Where a robot's cable loom crosses from a bracket to a box on the arm, it lies open to anything that hangs or falls from above. It needs a light guard. Bracket and box travel together.

Datum: a 5.5 mm hole in the bracket, at the sheet's upper face.

- Bracket: 2 mm steel sheet, reachable from above and below.
- Box: its lid lies 125.5 mm above the datum and has a 5.5 mm hole, 257 mm across from it. There is no access under the closed lid.
- Loom: its top stays within 80 mm of the bracket's level. The guard must also pass over the lid's edge, 62 mm short of the lid's hole.
- Load: a hand or a hanging cable, and the arm's quick starts and stops.
- Oil mist, frequent wiping. 200 a year.

One bent rod does this job. It rises from the bracket, crosses 153.5 mm above it and drops into the lid, which puts its middle 28 mm over the lid and well clear of the loom.

The rod is 5 mm thick, so an M5 thread can be cut on both legs without turning them down. The long leg passes the bracket and ends 9 mm below its upper face, with room for a nut on each side of the sheet. The short leg ends 8 mm below the lid's upper face. Its thread is 15 mm long and takes a nut on each side of the lid's 1.5 mm sheet; with a nut 4.7 mm high, 1.8 mm of the leg stands out below. Nobody can reach under the closed lid, so the lower nut goes on while the lid is off, with threadlocker. Lid and rod are then set down together, and come off together when the box is opened.

With a plain short leg, just stood in its hole, the guard does not bear a hand. Nothing holds that leg up or down, and its end gives about 2.5 mm for each newton: some 3 N lift it out of the lid, and some 10 N press the rod down onto the lid and the leg's end in among the leads in the box. The two nuts hold it both ways. A hand that rests on the middle of the rod with 30 N then bends it with at most 30 × 257 / 4 = 1930 Nmm. That makes 157 MPa, where soft 304 yields at about 205, and the rod sags by less than 2 mm. It is no handle, though: a hard pull bends it for good.

Both bends have a radius of 8 mm at the rod's middle, and all legs lie in one plane, so a simple bending jig is enough. Stainless 304 needs no coating that wiping or rubbing cables could wear off.

The model, in CadQuery:

```python
"""Cable bail.

The origin is level with the middle of the crossing rod. The datum, the bracket's hole at the sheet's upper face,
lies at (0, 245, -153.5); the lid's hole is at y = -12, and z points up.
"""

import cadquery as cq

SKIN = 1.5
CHAIN_R = 62.5
HUB_Z = 992
HUB_H = 33
SADDLE_T = 15
SADDLE_Z = HUB_Z + HUB_H
BEAM_Z = SADDLE_Z + SADDLE_T
CARRIAGE_T = 12
TOP_Z = 1131
TRAY_Z = BEAM_Z - 6
OUTRIGGER_Z = TRAY_Z + SKIN + 2 * CHAIN_R
ARM_H = 50
ARM_Z = TOP_Z + CARRIAGE_T
ARM_TOP = ARM_Z + ARM_H
BOX_H = 93
BAIL_Y = (-12, 245)
BAIL_Z = 1314
BAIL_D = 5  # both legs end in an M5 thread, drawn plain; the short leg's is 15 long
BAIL_R = 8
BAIL_ENDS = [(BAIL_Y[1], OUTRIGGER_Z - 9 - BAIL_Z), (BAIL_Y[0], ARM_TOP + BOX_H - 8 - BAIL_Z)]

path = (
    cq.Workplane("YZ")
    .moveTo(*BAIL_ENDS[0])
    .lineTo(BAIL_Y[1], -BAIL_R)
    .tangentArcPoint((BAIL_Y[1] - BAIL_R, 0), relative=False)
    .lineTo(BAIL_Y[0] + BAIL_R, 0)
    .tangentArcPoint((BAIL_Y[0], -BAIL_R), relative=False)
    .lineTo(*BAIL_ENDS[1])
)

result = cq.Workplane("XY", origin=(0, *BAIL_ENDS[0])).circle(BAIL_D / 2).sweep(path)
```
